Design the lower lid of a sealed servo case, 100,000 a year, to IP66. Take x from the middle of the case and z = 0 at 2.9 mm below the motor's back face. You may reach down to z -1.

The metal sleeve above is 40 x 20 mm with 1.5 mm corners. Its end is at z 7.25; inside is a 38.4 x 18.4 rebate with a ledge at z 9.4. A 0.7 mm gasket, 38.2 x 18.2 inside, must be squeezed to 0.5 mm between you and the sleeve. Four 2 mm screws at x ±17.7, y ±7.7 pull upward with 75 N each. Their heads are 3.8 mm across and 1.7 high, each with a 2 x 0.5 O-ring.

The motor is 17 mm across at x 9.9, with solder tags 1.1 mm long below it at x 4.9, y ±3. A 1 mm circuit board rests under the ledge and needs keeping up. The lead's grommet, with a neck of 6.4 x 4.1 mm, crosses the end wall at x -20, centred at z 4.9.

A tray with a 1.5 mm floor, moulded in PA6-GF30. The rim is at z 6.75, which leaves the 0.5 mm seam. Four corner posts run on up to the sleeve's ledge at z 9.4 and stop there, so the posts set the gasket's squeeze, whatever the screw torque. A 0.9 mm lip between them, open beside the motor and at the grommet, keeps the gasket from moving inward and ends 0.2 mm under the board, so the board is trapped but can't hold the case open.

The screw heads sit in recesses open to the corners. Each O-ring has a seat 3.2 mm across and 0.4 deep, for 20% squeeze; the head then lands on the ring of plastic outside it, 75 N / 3.3 mm² = 23 MPa.

Two small rests end 0.4 mm below the motor, clear of its tags. The grommet's notch is 6 x 3.7 mm, which squeezes the neck by 0.2 mm a side. It opens at the rim, so the mould needs no slide.

CAD program (CadQuery, mm):

```python
"""Bottom cover."""

import math
import cadquery as cq

CASE_L = 40
CASE_W = 20
CASE_R = 1.5
DRAFT = 0.5
LOWER_SEAM = 7
SEAM_GAP = 0.5
BASE_RIM = LOWER_SEAM - SEAM_GAP / 2
SPIGOT_L, SPIGOT_W = 38.2, 18.2  # over the posts and lip, which centre the cover in the sleeve
LEAD_IN, INSIDE_R = 0.3, 0.4
SCREW_X, SCREW_Y = 17.7, 7.7
SCREW_PLACES = [(sx * SCREW_X, sy * SCREW_Y) for sx in (-1, 1) for sy in (-1, 1)]
SCREW_HOLE = 2.2
SCREW_BOSS_D = 4.2
SCREW_SEAT, SCREW_RECESS_D = 1.3, 4.8
SCREW_RING_SEAT_D = 3.2
SCREW_RING_SEAT_H = 0.4
MOTOR_SPACING = 8.7
OUTPUT_SPACING = 11.2
OUTPUT_X = -10
CENTRE_X = OUTPUT_X + OUTPUT_SPACING
MOTOR_X = CENTRE_X + MOTOR_SPACING
STACK_PLAY = 0.2  # between lip and board, so that the board can't hold the case open
DECK_FOOT = 20.9
SLEEVE_LEDGE = 9.4
BASE_FLOOR, BASE_BEVEL, BASE_EDGE_R, DIMPLE_D, DIMPLE_H = 1.5, 1.1, 0.4, 1.6, 0.2
LIP_T, LIP_END, POST_FOOT_T, PIN_DRAFT = 0.9, 6, 1.2, 0.06
MOTOR_REST_L, MOTOR_REST_T, MOTOR_REST_GAP = 3, 1.2, 0.4
LEAD_Z = 4.9
NECK_W = 6
NECK_H = 2 * (BASE_RIM - LEAD_Z)
GROMMET_R = 0.6
MOTOR_D = 17
MOTOR_L = 18
MOTOR_Z = DECK_FOOT - MOTOR_L
BOARD_T = 1
BOARD_Z = SLEEVE_LEDGE - BOARD_T


def level(z):
    return cq.Workplane("XY", origin=(0, 0, z))


def rounded_rect(length, width, r):
    return cq.Sketch().rect(length, width).vertices().fillet(r).reset()


def screw_corners(d):
    """A round of diameter d at each case screw, open toward the corner."""
    centres = [(x + math.copysign(d / 2, x), y + math.copysign(d / 2, y)) for x, y in SCREW_PLACES]
    return cq.Sketch().push(centres).rect(2 * d, 2 * d).reset().vertices().fillet(d / 2).reset()


def bottom_cover_room():
    """The tray's inside, less its corner posts, their feet and the rests under the motor."""
    height = SLEEVE_LEDGE - BASE_FLOOR
    motor = cq.Solid.makeCone(MOTOR_D / 2 + 0.1, MOTOR_D / 2 + 0.2, height, cq.Vector(MOTOR_X, 0, BASE_FLOOR))
    rests = (
        cq.Workplane("XY", origin=(MOTOR_X, 0, BASE_FLOOR))
        .rarray(1, MOTOR_D + 1 - MOTOR_REST_L, 1, 2)
        .rect(MOTOR_REST_T, MOTOR_REST_L)
        .extrude(MOTOR_Z - MOTOR_REST_GAP - BASE_FLOOR)
    )
    posts = level(SLEEVE_LEDGE).placeSketch(screw_corners(SCREW_BOSS_D)).extrude(-height, taper=-DRAFT)
    feet = level(0).placeSketch(screw_corners(SCREW_RECESS_D + 2 * LIP_T)).extrude(SCREW_SEAT + POST_FOOT_T)
    return (
        level(SLEEVE_LEDGE)
        .rect(SPIGOT_L - 2 * LIP_T, SPIGOT_W - 2 * LIP_T)
        .extrude(-height, taper=DRAFT)
        .faces("<Z")
        .edges()
        .fillet(INSIDE_R)
        .union(cq.Workplane(obj=motor))
        .cut(rests)
        .cut(posts)
        .cut(feet)
    )


cover = (
    level(BASE_RIM)
    .placeSketch(rounded_rect(CASE_L, CASE_W, CASE_R))
    .extrude(-BASE_RIM, taper=DRAFT)
    .faces("<Z")
    .edges()
    .chamfer(BASE_BEVEL)
    .cut(cq.Workplane(obj=cq.Solid.makeCone(DIMPLE_D / 2, DIMPLE_D / 2 - DIMPLE_H, DIMPLE_H)))
)

# four posts, open to the corners, stop on the sleeve's ledge; the lip between them holds the gasket out and the board up
spigot = rounded_rect(SPIGOT_L, SPIGOT_W, CASE_R)
posts = (
    level(BASE_RIM)
    .placeSketch(screw_corners(SCREW_BOSS_D))
    .extrude(SLEEVE_LEDGE - BASE_RIM)
    .intersect(level(BASE_RIM).placeSketch(spigot).extrude(SLEEVE_LEDGE - BASE_RIM))
    .faces(">Z")
    .edges()
    .chamfer(LEAD_IN)
)
lip_h = BOARD_Z - STACK_PLAY - BASE_RIM
lip = (
    level(BASE_RIM)
    .placeSketch(spigot)
    .extrude(lip_h)
    .cut(level(BASE_RIM).center(MOTOR_X, 0).rect(2 * (MOTOR_X - LIP_END), CASE_W).extrude(lip_h))
    .cut(level(BASE_RIM).center(MOTOR_X, 0).rect(CASE_W, 2 * (MOTOR_X - LIP_END)).extrude(lip_h))
)
pins = level(BASE_RIM).placeSketch(screw_corners(SCREW_HOLE + 2 * PIN_DRAFT)).extrude(SLEEVE_LEDGE - BASE_RIM)
cover = cover.union(posts).union(lip).cut(pins).cut(bottom_cover_room())

# notch for the grommet
notch = (
    cq.Workplane("YZ", origin=(-CASE_L / 2, 0, LEAD_Z - NECK_H / 2 + CASE_W / 2))
    .rect(NECK_W, CASE_W)
    .extrude(CASE_L / 2 - SPIGOT_L / 2 + 2 * LIP_T)
    .edges("|X")
    .fillet(GROMMET_R)
)
cover = cover.cut(notch)

# screw recesses, open to the corners, each with its O-ring seat
cover = (
    cover.cut(level(0).placeSketch(screw_corners(SCREW_RECESS_D)).extrude(SCREW_SEAT))
    .edges()
    .filter(
        lambda e: abs(e.Center().z - SCREW_SEAT) < 0.01
        and (abs(e.Center().x) > CASE_L / 2 - 1 or abs(e.Center().y) > CASE_W / 2 - 1)
    )
    .fillet(BASE_EDGE_R)
)
for x, y in SCREW_PLACES:
    seat = cq.Vector(x, y, SCREW_SEAT)
    ring = cq.Solid.makeCylinder(SCREW_RING_SEAT_D / 2, SCREW_RING_SEAT_H, seat)
    hole = cq.Solid.makeCone(SCREW_HOLE / 2, SCREW_HOLE / 2 + PIN_DRAFT, BASE_RIM - SCREW_SEAT, seat)
    cover = cover.cut(cq.Workplane(obj=ring)).cut(cq.Workplane(obj=hole))

result = cover
```
